Insulating body of a 5.2 mm wide, 800 V rail terminal. Datum: rail's centre line, 25.1 mm above its back. In each half u falls outward at 20°, v is square to it; z starts at the closed side.

- Rail: 34.7 to 35.3 mm wide, 1 mm lips, top 7.5 mm above its back. Snap on, pry off.
- Copper bar: v 0 to 0.9, ends at u 18.4 to 19.3, barbed to v 9.3, z 0.6 to 5.1; a tab behind each spring at u 8.4 to 9.3, v 2.4 to 6.1; enters along z.
- Spring loops: inside radius 1.4 at u 11, v 10.45.
- Release buttons: head 3.66 x 3.76 at u 12.05, underside v 16.3, travel 2.4, 50 N; retaining shoulder to u 14.48 at v 12.25.
- Wires along v: 2.8 mm, at u 16.75, z 2.7.
- Jumper prongs: u 1.95 and 6.35.
- Tag groove 9.8 mm, top centre.
- Cover pegs: 2 mm, 22 mm either side, 19 mm above rail's back; 1 mm, 6.6 mm either side, 17.9 mm above it.
- Creepage 10 mm, V-0, 105 °C.
- 3.6 million yearly.

Everything but rail and tag enters along z or along v, and that settles the mould. It opens across the thickness, and one slanted slide in each half draws funnel, button channel and jumper shafts together. PA6 V0 insulates and is tough enough for a moulded snap foot.

The foot is a loop with a 0.6 mm outer leg and an inner leg of at least 1.05 mm. Its strain needs a snap test.

The back wall is 0.6 mm behind the bar. Hollows 2.1 mm deep from both sides leave a 1.0 mm web, so thick sections don't sink.

The funnel is 4.6 mm wide and would leave 0.1 mm of wall at the open side, so it is slit there. A step at v 13.9 stops the button after 2.4 mm, and a ledge at v 12.3 holds its shoulder.

Posts of 1.65 mm, braced by a rib, stand inside the loops. The jumper deck at v 13.7 puts 10.5 mm of path between neighbouring loops.

CAD program (CadQuery, mm):

```python
"""Housing: x along the block, y up from the rail's back, z from the closed side. The brief's datum, where u and v start, is at y 25.1."""

import cadquery as cq
from math import atan2, copysign, cos, degrees, radians, sin, tan

PITCH = 5.2
RAIL_H = 7.5
RAIL_T = 1
LIP = RAIL_H - RAIL_T
HALF, HEIGHT, RIDGE, LEAN = 50.5 / 2, 43, 25.1, 20
COS, SIN, MID = cos(radians(LEAN)), sin(radians(LEAN)), PITCH / 2
WING = cq.Location((0, RIDGE, 0), (0, 0, 1), -LEAN)
OPEN_SIDE = cq.Plane((0, 0, PITCH), (1, 0, 0), (0, 0, 1))
WALL, RIM, DRAFT, CORING, PAD_D = 0.6, 0.9, 0.5, 2.1, 1.4
RECESS, CATCH, HOOK, HOOK_GAP = 35.2 / 2, 16, 15.7, 1.3  # foot for IEC 60715 TH 35, 34.7 to 35.3 over its lips
SOLE, FOOT_ROOT, HOLLOW_LOW, HOLLOW_HIGH = 1.5, 14.2, 8.6, 16.7  # y
TOP, DECK, LEDGE, CEILING, SLOT_TOP, CELLAR = 18.7, 13.7, 12.3, 9.1, 2.1, -4.1  # v; the deck sets the creepage between neighbouring springs
WELL_IN, WELL_OUT, WELL_LIP = 0.2, 8.1, 17.2  # the well that jumpers sink into
WELL_U = (WELL_IN + WELL_OUT) / 2
SHAFT_PITCH, SHAFT_L, SHAFT_NARROW = 4.4, 4, 3
SHAFT_SEAT = 7.2  # v where a jumper's body lands
FUNNEL_U, FUNNEL_L, FUNNEL_W, SLIT_W, SLIT_END = 17.1, 5, 4.6, 2.4, 12.4
FUNNEL_Z, FUNNEL_END = 2.8, 13.2  # room for a ferrule's collar
BORE_U, BORE_D, CONE_V, THROAT_V = 17.25, 4.2, 10.4, 9.6  # a cone stops the insulation of wire stripped 8 to 10
THROAT_U, THROAT_L, THROAT_W, THROAT_R = 16.75, 3.1, 3, 0.9  # for gauge A3 of IEC 60947-1, 2.8 across and 2.4 over its flats
CHANNEL_IN, CHANNEL_OUT = 10.1, 14
POST_U, POST_V, POST_D, POST_TOP = 11, 10.15, 1.65, 4.7
STAY_L, STAY_W, STAY_H = 3, 0.9, 3.3  # a rib that braces the post
GROOVE_V, GROOVE_L, GROOVE_W, GROOVE_DEEP = 7.5, 6.6, 0.9, 0.4
PEG_HOLE_AT, PEG_HOLE_D, PEG_BOSS_D = (22, 19), 2, 3.5
PIN_HOLE_AT, PIN_HOLE_D = (6.6, 17.9), 1
HOLE_DEEP = 3  # for the pegs of an end cover
DIMPLE_Y, DIMPLE_D, DIMPLE_DEEP = 11.5, 3.6, 0.15
MARKER_FLOOR, MARKER_STEP, MARKER_HALF, BEAD_GAP = 39.8, 41.5, 4.9, 1.2
GRIP_TOP, GRIP_PITCH, GRIP_HIGH = 24.8, 1.2, 0.35
BAR_T = 0.9
BAR_W = 4.5
BAR_R = 0.75
BAR_FRONT = WALL + BAR_W
PLATE_BACK = BAR_FRONT - BAR_T
WIRE_Z = PLATE_BACK - THROAT_W / 2  # the middle of throat and spring
CONTACT_U = 18.4
BAR_END = CONTACT_U + BAR_T
NOTCH_OUT = 14.6
TAB_HIGH = 6.1
SPRING_T = 0.3
SPRING_R = 1.4
LOOP_R = SPRING_R + SPRING_T
HEEL_U = POST_U - LOOP_R
STROKE, HEAD_H = 2.4, 2.6  # the release button's travel, and its head's height
HEAD_U, HEAD_TOP = (CHANNEL_IN + CHANNEL_OUT) / 2, TOP + 0.2


def outline(corners, inset=0, z=0):
    """The edges of a closed outline through corners (x, y) or (x, y, radius), drawn inwards by an inset."""
    points = [complex(x, y) for x, y, *_ in corners]
    following = points[1:] + points[:1]
    ways = [(q - p) / abs(q - p) for p, q in zip(points, following)]
    area = sum((p.conjugate() * q).imag for p, q in zip(points, following))
    shift = inset * copysign(1, area)  # to the left of the way
    stops = []
    for (x, y, *radius), a, b in zip(corners, ways[-1:] + ways[:-1], ways):
        mitre = 1j * (a + b) / (1 + (a.conjugate() * b).real)
        if radius:
            bend = copysign(radius[0], (a.conjugate() * b).imag)
            centre = complex(x, y) + bend * mitre
            stop = [centre + (shift - bend) * n for n in (1j * a, mitre / abs(mitre), 1j * b)]
        else:
            stop = [complex(x, y) + shift * mitre]
        stops.append([cq.Vector(p.real, p.imag, z) for p in stop])
    edges = []
    for (*_, start), (end, *arc) in zip(stops, stops[1:] + stops[:1]):
        edges.append(cq.Edge.makeLine(start, end))
        if arc:
            edges.append(cq.Edge.makeThreePointArc(end, *arc))
    return edges


def flank(low, high):
    """The face between two edges, one above the other: a plane or a part of a cone."""
    a, b = low.startPoint(), low.endPoint()
    if low.geomType() == "LINE":
        return cq.Face.makeFromWires(cq.Wire.makePolygon([a, b, high.endPoint(), high.startPoint()], close=True))
    centre = low.arcCenter()
    middle = low.positionAt(0.5) - centre
    sweep = degrees((a - centre).getAngle(b - centre))
    cone = cq.Solid.makeCone(low.radius(), high.radius(), high.startPoint().z - a.z, centre, cq.Vector(0, 0, 1), sweep)
    cone = cone.rotate(centre, centre + cq.Vector(0, 0, 1), degrees(atan2(middle.y, middle.x)) - sweep / 2)
    return next(f for f in cone.Faces() if f.geomType() == "CONE")


def drafted(corners, depth, plane=OPEN_SIDE, rising=False):
    """The outline's face, extruded to a depth behind the plane (or rising from it) and narrowing by the mould's draft."""
    ends = [outline(corners), outline(corners, depth * tan(radians(DRAFT)), depth if rising else -depth)]
    low, high = ends if rising else ends[::-1]
    faces = [flank(a, b) for a, b in zip(low, high)]
    faces += [cq.Face.makeFromWires(cq.Wire.assembleEdges(edges)) for edges in ends]
    solid = cq.Solid.makeSolid(cq.Shell.makeShell(faces)).fix()
    return cq.Workplane(obj=solid.moved(cq.Location(plane)))


def prism(corners, depth):
    """The outline's face, extruded straight to a depth behind the open side."""
    face = cq.Face.makeFromWires(cq.Wire.assembleEdges(outline(corners, z=PITCH)))
    return cq.Workplane(obj=cq.Solid.extrudeLinear(face, cq.Vector(0, 0, -depth)))


def block(x, y, long, wide, *radius):
    """The corners of a rectangle about (x, y)."""
    return [(x + i * long / 2, y + j * wide / 2, *radius) for i, j in ((1, 1), (-1, 1), (-1, -1), (1, -1))]


def wing(*corners):
    """Corners in u and v, as x and y of the block's right half."""
    return [(u * COS + v * SIN, RIDGE - u * SIN + v * COS, *r) for u, v, *r in corners]


def left(corners):
    return [(-x, *rest) for x, *rest in reversed(corners)]


def both(*corners):
    return [*corners, *left(corners)]


def grip(ridges, hollow):
    """Ridges in a finger hollow of the right end face, from the bottom up."""
    steps = 2 * ridges + 2
    return [(HALF - 4 * hollow * i * (steps - i) / steps**2 + GRIP_HIGH * (i % 2 == 0 and 0 < i < steps),
             GRIP_TOP - (steps - i) * GRIP_PITCH / 2) for i in range(steps + 1)]


def level(v, z=MID):
    """The plane across the wire at height v; its sketches are in u and from z."""
    return cq.Plane((0, v, z), (1, 0, 0), (0, 1, 0))


CROWN = [*wing(((HALF - TOP * SIN) / COS, TOP, 0.4), (WELL_OUT + 0.6, TOP), (WELL_OUT + 0.05, WELL_LIP),
               (WELL_OUT, DECK), (WELL_IN, DECK), (WELL_IN - 0.05, WELL_LIP)),
         (MARKER_HALF + RIM, HEIGHT, 0.3), (MARKER_HALF, HEIGHT), (MARKER_HALF - 0.35, HEIGHT - 0.5), (MARKER_HALF, HEIGHT - 1),
         (MARKER_HALF, MARKER_STEP), (2.9, MARKER_STEP, 0.3), (3.4, MARKER_FLOOR, 0.3)]
FOOT = [(-HALF, FOOT_ROOT, 1), (-20.85, FOOT_ROOT, 1.1), (-21.9, 8.4, 6), (-21.9, 3, 0.7), (-23.9, 3, 0.5), (-23.7, 5.3, 0.6),
        (-HALF, 5.3, 0.7), (-HALF, SOLE, 1), (-17.7, SOLE, 1), (-CATCH - 0.1, 4.3, 2),
        (-CATCH, LIP - 0.2, 0.2), (-RECESS, LIP + 0.12),  # a wedge, drawn into the lip: it pulls the block down on the rail
        (-RECESS, RAIL_H + 0.2, 3), (-15.4, FOOT_ROOT, 0.7), (-13.8, FOOT_ROOT, 0.7), (-15.5, RAIL_H, 0.3)]
FOOT_WINDOW = [(-20.2, FOOT_ROOT, 0.7), (-21.3, 8.4, 6), (-21.3, SOLE + 1, 1.2), (-18.3, SOLE + 1, 1.4),
               (-16.7, 4.9, 0.8), (-18.65, 5.8, 0.6), (-18.65, 8, 3), (-16.7, FOOT_ROOT, 1.1)]
FIXED_HOOK = [(RECESS, RAIL_H), (RECESS, RAIL_H - HOOK_GAP), (HOOK, RAIL_H - HOOK_GAP, 0.2), (HOOK, 4.6, 2),
              (17.6, SOLE, 1.8), (20.4, SOLE, 2), (HALF, 10.7, 1.5)]
CHAMBER = wing((0.3, BAR_T + 0.2), (0.3, SLOT_TOP), (HEEL_U - BAR_T - 0.1, SLOT_TOP), (HEEL_U - BAR_T - 0.1, TAB_HIGH + 0.2),
               (HEEL_U - 0.15, TAB_HIGH + 0.2), (HEEL_U - 0.25, LEDGE, 1.8), (NOTCH_OUT, LEDGE), (NOTCH_OUT, CEILING),
               (BAR_END + 0.1, CEILING), (BAR_END + 0.1, 0, 0.3), (8.2, 0), (8.2, CELLAR, 0.5), (4.8, CELLAR, 0.3), (4.8, 0), (3.7, 0),
               (3.7, CELLAR, 0.3), (1.8, CELLAR))
BARB_POCKET = wing((CONTACT_U - 0.1, CEILING - 1), (BAR_END + 0.1, CEILING - 1), (BAR_END + 0.1, THROAT_V), (CONTACT_U - 0.1, THROAT_V))
CHEEK = wing((NOTCH_OUT, CEILING + 0.2), (NOTCH_OUT, BAR_T + 0.15), (CONTACT_U - 0.1, BAR_T + 0.15, BAR_R), (CONTACT_U - 0.1, CEILING + 0.2))
INSIDE = HALF - RIM
END_HOLLOW = [*wing((20.4, -0.3, 0.2)), (23.4, 17.8), (23.4, 21.5, 3), (INSIDE, GRIP_TOP), (INSIDE, 32.2, 0.35)]
LOW_HOLLOW = wing((9.3, -1.2, 0.3), (9.3, -4.2, 0.4), (17.6, -1.2, 0.4))
VEE_HOLLOW = [(0, 28.4, 0.45), *both((3.8, MARKER_FLOOR - RIM, 0.3))]
MAIN_HOLLOW = [*both((19.3, HOLLOW_HIGH, 2), *wing((16.6, -1.2, 0.3)), (14.4, 16.9, 1), (6.2, 16.9, 1), *wing((7.5, -5), (2.1, -5))),
               (-INSIDE, HOLLOW_HIGH, 0.7), (-INSIDE, FOOT_ROOT + 1, 0.7), (-12.5, FOOT_ROOT + 1, 1.2), (-14.2, HOLLOW_LOW, 0.3),
               (RECESS + 1, HOLLOW_LOW, 1), (RECESS + 1, 5.4, 0.8), (17, 5.3, 0.3), (18.3, SOLE + RIM, 0.9), (19.9, SOLE + RIM, 1),
               (INSIDE, 10.9, 1), (INSIDE, 12.8, 1), (23.2, HOLLOW_HIGH, 0.3)]
EJECTOR_PADS = [*both((24.2, 25.3)), (24.2, 11.6), (19.1, 2.6), (8.7, 8.7)]
TOWER_GROOVE = wing((8.8, 17.1, 0.2), (8.8, 12.3, 1), (8.3, 11), (8.6, 10.8), (9.6, 12.4, 0.5), (9.6, 17.1, 0.2))
VEE_REBATE = both((0.7, 29.2, 0.3), (4.2, 39, 0.3))


def hollows():
    """The cores of the open side, around peg bosses and ejector pads that widen with depth."""
    flare, radius = CORING * tan(radians(DRAFT)), PEG_BOSS_D / 2
    boss = (
        cq.Workplane("YZ")
        .polyline([(-radius - flare, 0), (radius + flare, 0), (radius, CORING), (-radius, CORING)])
        .close()
        .extrude(PEG_BOSS_D)
    )
    boss = boss.union(
        cq.Workplane("YZ")
        .polyline([(0, 0), (radius + flare, 0), (radius, CORING), (0, CORING)])
        .close()
        .revolve(180, (0, 0, 0), (0, 1, 0))
    )
    cores = drafted(END_HOLLOW, CORING).cut(boss.translate((*PEG_HOLE_AT, PITCH - CORING)))
    cores = cores.union(drafted(LOW_HOLLOW, CORING)).mirror("YZ", union=True)
    cores = cores.union(drafted(VEE_HOLLOW, CORING)).union(drafted(MAIN_HOLLOW, CORING))
    for x, y in EJECTOR_PADS:
        pad = cq.Solid.makeCone(PAD_D / 2 + flare, PAD_D / 2, CORING, cq.Vector(x, y, PITCH - CORING), cq.Vector(0, 0, 1))
        cores = cores.cut(cq.Workplane(obj=pad))
    return cores


def entries():
    """The room of funnel, pusher channel and jumper shafts in one half, all open along v."""
    step, inside = HEAD_TOP - HEAD_H - STROKE, PITCH - 2 * WALL
    sections = [
        cq.Wire.makeEllipse(long / 2, wide / 2, cq.Vector(u, v, z), cq.Vector(0, 1, 0), cq.Vector(1, 0, 0))
        for u, v, z, long, wide in ((FUNNEL_U, TOP, FUNNEL_Z, FUNNEL_L, FUNNEL_W),
                                    (FUNNEL_U, FUNNEL_END, FUNNEL_Z, FUNNEL_L - 0.1, FUNNEL_W - 0.1),
                                    (BORE_U, LEDGE, WIRE_Z, BORE_D + 0.05, BORE_D + 0.05),
                                    (BORE_U, CONE_V, WIRE_Z, BORE_D, BORE_D),
                                    (THROAT_U, THROAT_V, WIRE_Z, THROAT_W - 0.1, THROAT_W - 0.1))
    ]
    room = cq.Workplane(obj=cq.Solid.makeLoft(sections, True))
    throat = block(THROAT_U, 0, THROAT_L, THROAT_W, THROAT_R)
    room = room.union(drafted(throat, CONE_V - CEILING + 0.2, level(CONE_V + 0.1, WIRE_Z)))
    slit = both((SLIT_W / 2 - 0.06, SLIT_END + 0.1, 1), (SLIT_W / 2, TOP))
    room = room.union(prism([(FUNNEL_U + x, *rest) for x, *rest in slit], 1))
    channel = block(HEAD_U, 0, CHANNEL_OUT - CHANNEL_IN, inside)
    room = room.union(drafted(channel, TOP - LEDGE + 0.1, level(TOP)))
    room = room.cut(  # the step that ends the pusher's stroke
        cq.Workplane()
        .polyline([(CHANNEL_IN, LEDGE - 1), (HEAD_U - 0.05, LEDGE - 1), (HEAD_U - 0.1, step), (CHANNEL_IN, step)])
        .close()
        .extrude(PITCH)
    )
    for pitch, long, wide, end in ((SHAFT_L + WALL, SHAFT_L, SHAFT_NARROW, SHAFT_SEAT), (SHAFT_PITCH, SHAFT_NARROW, inside, SLOT_TOP - 0.1)):
        for u in (WELL_U - pitch / 2, WELL_U + pitch / 2):
            room = room.union(drafted(block(u, 0, long, wide), TOP - end, level(TOP)))
    return cq.Workplane(obj=room.val().moved(WING))


housing = drafted([*grip(9, 1.1), *both(*CROWN), *left(grip(6, 0.9)), *FOOT, *FIXED_HOOK], PITCH)
housing = housing.cut(drafted(FOOT_WINDOW, PITCH))
# the marker groove's beads stop short of the closed side
housing = housing.cut(cq.Workplane(origin=(0, HEIGHT, 0)).box(2 * MARKER_HALF + 0.2, 2 * BEAD_GAP, 2 * BEAD_GAP))

cores = hollows()
housing = housing.cut(cores)
housing = housing.cut(cores.mirror("XY", (0, 0, MID)))  # alike from the closed side

housing = housing.cut(drafted(both(*CHAMBER), PITCH - WALL))
floor = cq.Plane((0, 0, WALL), (1, 0, 0), (0, 0, 1))
for pocket, cheek in ((BARB_POCKET, CHEEK), (left(BARB_POCKET), left(CHEEK))):
    housing = housing.cut(drafted(pocket, PITCH - PLATE_BACK))
    housing = housing.union(drafted(cheek, PLATE_BACK - THROAT_W - 0.05 - WALL, floor, rising=True))
stay = wing(*block(POST_U, POST_V - STAY_L / 2, STAY_W, STAY_L, 0.3))
for corners in (stay, left(stay)):
    housing = housing.union(drafted(corners, STAY_H, floor, rising=True))
post = (  # spring posts with a lead-in
    cq.Workplane("XZ")
    .polyline([(0, WALL), (POST_D / 2 + 0.05, WALL), (POST_D / 2, POST_TOP), (POST_D / 2 - 0.1, POST_TOP + 0.3), (0, POST_TOP + 0.3)])
    .close()
    .revolve(360, (0, 0, 0), (0, 1, 0))
)
for x, y in both(*wing((POST_U, POST_V))):
    housing = housing.union(post.translate((x, y, 0)))
right = entries()
housing = housing.cut(right).cut(right.mirror("YZ"))

# shallow grooves in the open side
well_groove = wing(*block(WELL_U, GROOVE_V, GROOVE_W, GROOVE_L, 0.3))
for groove in (well_groove, left(well_groove), TOWER_GROOVE, left(TOWER_GROOVE), VEE_REBATE):
    housing = housing.cut(prism(groove, GROOVE_DEEP))
for at, d in ((PEG_HOLE_AT, PEG_HOLE_D), (PIN_HOLE_AT, PIN_HOLE_D)):
    housing = housing.cut(cq.Workplane(OPEN_SIDE).pushPoints(both(at)).circle(d / 2).extrude(-HOLE_DEEP))
housing = housing.cut(cq.Workplane(origin=(0, DIMPLE_Y, PITCH - CORING)).circle(DIMPLE_D / 2).extrude(-DIMPLE_DEEP))

result = housing
```
